- Carries a track's sprocket and, at its inner end, the whole gearbox that drives it.
- Datum: distance from the chassis centreline, in mm.
- Gearbox: hollow shaft, bore 42, from 26.5 to 181.5, with a 12 × 8 × 140 key. It must be held endways both ways; a DIN 471 circlip is allowed.
- Two bearings, bore 50: inner rings from 233 to 284.6 and from 325.4 to 377.
- Sprocket hub: bore 50, from 405 to 490, fitted warm, with two 14 × 9 × 80 keys. An M16 bolt and a washer clamp its outer end.
- Torque: 660 N m continuous, 900 peak, in both directions.
- The track pulls with up to 10 kN at 430, which is 72 outboard of the outer bearing's balls. The gearbox's torque arm pushes across the shaft with 4.5 kN at 191.
- Outdoors; 200 a year.

Every seat follows a given bore, so strength has to come from the steel: pre-hardened 42CrMo4, turned, with the keyways milled in two set-ups.

The weakest place in torsion is the 42 mm end. Taking off its 5 mm keyway leaves 37 mm, where 900 N m gives 90 MPa of shear. At the outer bearing, 10 kN × 72 mm bends the 50 mm seat to 59 MPa.

The step from 42 to 50 mm at 181.5 is the gearbox's shoulder, and a circlip groove holds its other end, where no torque passes. A 58 mm collar from 377 to 405 stops the outer bearing on one side and the hub on the other.

The hub's seat is 0.04 mm over size for the warm fit, with its two keyways opposite each other. The shaft ends at 489, 1 mm inside the hub, so that the washer clamps the hub and not the shaft.

The part in OpenSCAD (millimetres):

```openscad
// Drive shaft. Along z, which counts from the middle of the chassis. The reducer sits between its shoulder and a circlip.

$fn = 96;
eps = 0.01;

TRACK_Y = 430;  // middle of each track
LEAD_IN = 1;
SEAT_ROOT = 1;
BEAM_TUBE = [60, 140, 3];
OUTER_PLATE_T = 20;
DRIVE_Y = 104;
OUTER_PLATE_Y = TRACK_Y - BEAM_TUBE[0] / 2 - OUTER_PLATE_T;
UCF_RING = [62.5, 3, 54.6];
SHAFT_D = 50;
SHAFT_END_D = 42;
COLLAR_D = 58;
SHAFT_PLAY = 0.02;
HUB_GRIP = 0.04;  // the hub goes warm onto an r6 seat
SHAFT_ROOT = 1.5;
HOLLOW_SHAFT_L = 155;
HOLLOW_START = DRIVE_Y - HOLLOW_SHAFT_L / 2;
SHAFT_STEP = DRIVE_Y + HOLLOW_SHAFT_L / 2;
CIRCLIP = [39.5, 48.5, 1.75];  // DIN 471 42: groove, outside, thickness
CIRCLIP_GROOVE_W = 1.85;
SHAFT_START = HOLLOW_START - 6;
COLLAR_START = OUTER_PLATE_Y - UCF_RING[1];
COLLAR_END = 405;
HUB_END = 490;
SHAFT_END = HUB_END - 1;
SHAFT_TAP_L = 32;
HUB_KEY = [14, 9, 80, 5.5];
REDUCER_KEY = [12, 8, 140, 5];
HUB_KEY_Y = (COLLAR_END + SHAFT_END) / 2;
KEY_GRIP = 0.03;
HUB_KEY_TURNS = [0, 180];  // at rated torque the two hub keys bear 76 MPa, and the reducer's key 82

end_d = SHAFT_END_D - SHAFT_PLAY;
seat_d = SHAFT_D - SHAFT_PLAY;
hub_d = SHAFT_D + HUB_GRIP;

// Points of a quarter circle, clockwise from the angle start.
function quarter(centre, r, start, steps = 16) =
    [for (i = [0:steps]) let (a = start - 90 * i / steps) centre + r * [cos(a), sin(a)]];

// Half section: radius along x, height along y.
module shaft_profile() {
    polygon(concat(
        [
            [0, SHAFT_START],
            [end_d / 2 - LEAD_IN, SHAFT_START],
            [end_d / 2, SHAFT_START + LEAD_IN],
            // circlip groove
            [end_d / 2, HOLLOW_START - CIRCLIP_GROOVE_W],
            [CIRCLIP[0] / 2, HOLLOW_START - CIRCLIP_GROOVE_W],
            [CIRCLIP[0] / 2, HOLLOW_START],
            [end_d / 2, HOLLOW_START]
        ],
        quarter([end_d / 2 + SHAFT_ROOT, SHAFT_STEP - SHAFT_ROOT], SHAFT_ROOT, 180),
        [
            [seat_d / 2 - LEAD_IN, SHAFT_STEP],
            [seat_d / 2, SHAFT_STEP + LEAD_IN]
        ],
        quarter([seat_d / 2 + SEAT_ROOT, COLLAR_START - SEAT_ROOT], SEAT_ROOT, 180),
        [
            [COLLAR_D / 2, COLLAR_START],
            [COLLAR_D / 2, COLLAR_END]
        ],
        quarter([hub_d / 2 + SEAT_ROOT, COLLAR_END + SEAT_ROOT], SEAT_ROOT, 270),
        [
            [hub_d / 2, SHAFT_END - LEAD_IN],
            [hub_d / 2 - LEAD_IN, SHAFT_END],
            [0, SHAFT_END]
        ]
    ));
}

// Keyway in a seat of diameter d, with its middle at that height and its turn.
module keyway(d, key, at, turn) {
    w = key[0] - KEY_GRIP;
    rotate([0, 0, turn])
        translate([d / 2 - key[3], 0, at])
            rotate([90, 0, 90])
                linear_extrude(key[1])
                    hull()
                        for (side = [-1, 1])
                            translate([0, side * (key[2] - w) / 2])
                                circle(d = w);
}

difference() {
    rotate_extrude() shaft_profile();

    keyway(SHAFT_END_D, REDUCER_KEY, DRIVE_Y, 0);
    for (turn = HUB_KEY_TURNS)
        keyway(SHAFT_D, HUB_KEY, HUB_KEY_Y, turn);

    translate([0, 0, SHAFT_END - SHAFT_TAP_L])
        cylinder(d = 16, h = SHAFT_TAP_L + eps);  // M16
}
```
